The middle joint of a prosthetic finger turns on a hardened steel pin, 2.5 mm across. The pin is fixed in a central metal plate 3 mm thick and runs in the two prongs of a fork. We need the bearings for those prongs, two per finger and 2,400 a year.

Datum is the plate's mid-plane. Each prong is cast aluminium and reaches from 1.65 to 4.6 mm; its eye is bored 4.0 mm, with a wall of only 2.2 mm, which the rounded outer edge thins to 0.3 mm at the outer face; it must not be stretched. The plate should be guided sideways by the bearings, not rub on the prongs.

A push on the open fingertip loads the joint with about 800 N, shared by both prongs. In normal use it swings about 100° in a second under much less, for years, with a little grease and some dust.

A rolling bearing doesn't fit between a 2.5 mm pin and a 4 mm eye. A plain bush in phosphor bronze does, and it runs well on hardened steel at slow swings. With 400 N each, the pressure is 400 / (2.5 x 3) = 53 MPa, and only in a rare push.

The bore is 2.55 mm, for 0.05 mm of play. The outside is 3.97 mm, which leaves 0.03 mm in the eye for retaining compound; a press fit would stretch the thin cast wall.

The bush is 3 mm long in a prong of 2.95 mm. Set just below the outer face, it stands 0.1 mm out on the inside, 0.05 mm from the plate. The plate thus touches bronze before it can touch aluminium. The leading end tapers by 0.2 mm in diameter to enter the eye.

The part in OpenSCAD (millimetres):

```openscad
// Fork bush. X = 0 is its outer end, 4.55 mm from the plate's mid-plane, and X runs in toward the plate.

$fn = 96;

SHORT_PIN = 2.5;
PLAY = 0.05;
BUSH_D = 4;
BOND_PLAY = 0.03;
FORK_BUSH_L = 3;

// Revolves (x, diameter) corners about X.
module turned(profile) {
    rotate([0, 90, 0])
        rotate_extrude()
            polygon([for (p = profile) [p[1] / 2, p[0]]]);
}

pin = SHORT_PIN;
outside = BUSH_D - BOND_PLAY;
length = FORK_BUSH_L;

turned([
    [0, pin + PLAY],
    [0, outside],
    [length - 0.3, outside],
    [length, outside - 0.2],
    [length, pin + PLAY]
]);
```
